On top of a research robot, a pedestal carries the bearing housing of a spinning radar and covers its belt drive. Heights are from the plate it stands on; x and y from its foot's centre, front at -y; in mm.

- Foot: M5 screws from below at (±50, ±44).
- The spin axis is at x = -14. The housing's 56 diameter body passes up through the roof.
- The housing's flange, 78 x 66 x 12, is drawn up against the roof's underside at 142, by M4 screws at (±33, ±16) from the axis. Two more M4 threads are in its front face, ±34 from the axis, at height 136.
- It is lowered over the drive, which fills x = ±53, y = ±34 between heights 33 and 107. That includes a guard of its own that keeps fingers from belt and pulleys.
- Radar boards turn above it, from height 158.
- Two leads leave at the back; the motor's leaves at +x, height 38.
- A grab at the top: 100 N at height 395.
- Five a year, indoors.

This is a large hollow cover with light stress, so I print it in PETG, roof down. The roof then starts flat on the bed; windows and foot bosses need support.

It tapers from 118 x 108 mm at the foot to 114 x 76 mm at the top. The roof is 8 mm thick and ends at 150 mm, 8 mm under the turning boards. Walls are 3 mm. A 100 N grab bends them at about 2 MPa, because opposite walls stand far apart.

The housing passes a 56.6 mm hole, and four screws through the roof pull its flange up. Inside the front wall a sloped cheek guides the flange in and squares it, and two front screws hold it there.

Four corner bosses, 10 mm high, take M5 inserts. A 50 x 10 mm slot in the back passes the two rear leads. The walls at +x and -x each have a panel sunk 1 mm and two windows 52 mm wide; one passes the motor's lead. The upper windows lie level with the belt, so they are safe only with the drive's own guard in place.

The model, in CadQuery:

```python
"""Pedestal."""

import math
import cadquery as cq

SIDES = (-1, 1)
CLEAR = {3: 3.4, 4: 4.5, 5: 5.5}  # ISO 273 clearance holes
INSERT_HOLE = {3: 4, 4: 5, 5: 6}
PLAY = 0.3  # at each side of the housing in the roof's hole


def grid(x, y, centre=(0, 0)):
    """The corners of a rectangle x by y."""
    return [(centre[0] + i * x / 2, centre[1] + j * y / 2) for j in SIDES for i in SIDES]


CHASSIS_H = 66
TYRE_D = 140
AXLE_Z = TYRE_D / 2
DECK_Z = AXLE_Z + CHASSIS_H / 2
POST_H = 227
PLATE_T = 5
SHELF_Z = DECK_Z + POST_H + PLATE_T
TOP_Z = SHELF_Z + POST_H + PLATE_T
PEDESTAL_FOOT, PEDESTAL_TOP, PEDESTAL_H, PEDESTAL_R = (118, 108), (114, 76), 150, 6
PEDESTAL_WALL, PEDESTAL_ROOF, PEDESTAL_BOSS, PEDESTAL_BOSS_H = 3, 8, 15, 10
PEDESTAL_SCREWS = grid(100, 88)
WINDOW_W, WINDOWS = 52, ((12, 48), (58, 96))  # from and to above the foot
RECESS, RECESS_DEEP = (102, 142), 1  # sunk panel over the windows
LEAD_SLOT, LEAD_SLOT_AT = (50, 10), (-18, 121)  # in the back wall
PEDESTAL_Z = TOP_Z + PEDESTAL_H
SPIN_X = -14
HOUSING_D = 56
FLANGE_L = 66
FLANGE_H = 12
FLANGE_SCREW, FLANGE_SPOT = 34, 38  # heads on the pedestal's front
ROOF_SCREWS = grid(66, 32)  # heads on its roof: they draw the flange up against it
FLANGE_Z = PEDESTAL_Z - PEDESTAL_ROOF - FLANGE_H / 2

under = PEDESTAL_H - PEDESTAL_ROOF


def plan(z, inset):
    return [foot + (top - foot) * z / PEDESTAL_H - 2 * inset for foot, top in zip(PEDESTAL_FOOT, PEDESTAL_TOP)]


def tapered(height, inset, radius):
    """The pedestal's outline, inset, from the foot up to a height."""
    low, high = [cq.Sketch().rect(*plan(z, inset)).vertices().fillet(radius).reset() for z in (0, height)]
    return cq.Workplane("XY").placeSketch(low, high.moved(cq.Location(cq.Vector(0, 0, height)))).loft()


def window(low, high):
    """A rounded opening through both side walls."""
    return (
        cq.Workplane("XY", origin=(0, 0, (low + high) / 2))
        .box(2 * PEDESTAL_FOOT[0], WINDOW_W, high - low)
        .edges("|X")
        .fillet(3)
    )


bosses = (
    cq.Workplane("XY")
    .pushPoints([(x + math.copysign(PEDESTAL_BOSS / 2, x), y + math.copysign(PEDESTAL_BOSS / 2, y)) for x, y in PEDESTAL_SCREWS])
    .rect(2 * PEDESTAL_BOSS, 2 * PEDESTAL_BOSS)
    .extrude(PEDESTAL_BOSS_H)
)
# a cheek in front leads the housing's flange in and clocks it
cheek = -FLANGE_L / 2
cheek_block = (
    cq.Workplane("YZ")
    .polyline([(cheek, under), (cheek - FLANGE_H, under), (cheek - FLANGE_H, under - 2 * FLANGE_H), (cheek, under - FLANGE_H)])
    .close()
    .extrude(PEDESTAL_FOOT[0], both=True)
)
room = tapered(under, PEDESTAL_WALL, PEDESTAL_R - PEDESTAL_WALL).cut(bosses).cut(cheek_block)

core = (
    cq.Workplane("XY")
    .rect(*plan(0, RECESS_DEEP))
    .workplane(offset=PEDESTAL_H)
    .rect(*plan(PEDESTAL_H, RECESS_DEEP))
    .loft()
)
panels = window(*RECESS).cut(core)

pedestal = (
    tapered(PEDESTAL_H, 0, PEDESTAL_R)
    .faces(">Z")
    .edges()
    .chamfer(1.5)
    .cut(room)
    .cut(panels)
)
pedestal = pedestal.cut(
    cq.Workplane("XZ").center(*LEAD_SLOT_AT).slot2D(*LEAD_SLOT).extrude(-PEDESTAL_FOOT[1])
)
for low, high in WINDOWS:
    pedestal = pedestal.cut(window(low, high))

roof = cq.Workplane("XY", origin=(SPIN_X, 0, PEDESTAL_H))
pedestal = pedestal.cut(roof.circle(HOUSING_D / 2 + PLAY).extrude(-PEDESTAL_ROOF))
roof = cq.Workplane("XY", origin=(SPIN_X, 0, PEDESTAL_H))
pedestal = pedestal.cut(roof.pushPoints(ROOF_SCREWS).circle(CLEAR[4] / 2).extrude(-PEDESTAL_ROOF))

for s in SIDES:
    spot = (SPIN_X + s * FLANGE_SCREW, -FLANGE_SPOT, FLANGE_Z - TOP_Z)
    pedestal = pedestal.cut(
        cq.Workplane("XZ", origin=spot).circle(CLEAR[4] / 2).extrude(-(FLANGE_SPOT - FLANGE_L / 2))
    ).cut(cq.Workplane("XZ", origin=spot).circle(4.2).extrude(PEDESTAL_WALL))

pedestal = pedestal.cut(
    cq.Workplane("XY").pushPoints(PEDESTAL_SCREWS).circle(INSERT_HOLE[5] / 2).extrude(PEDESTAL_BOSS_H)
)

result = pedestal
```
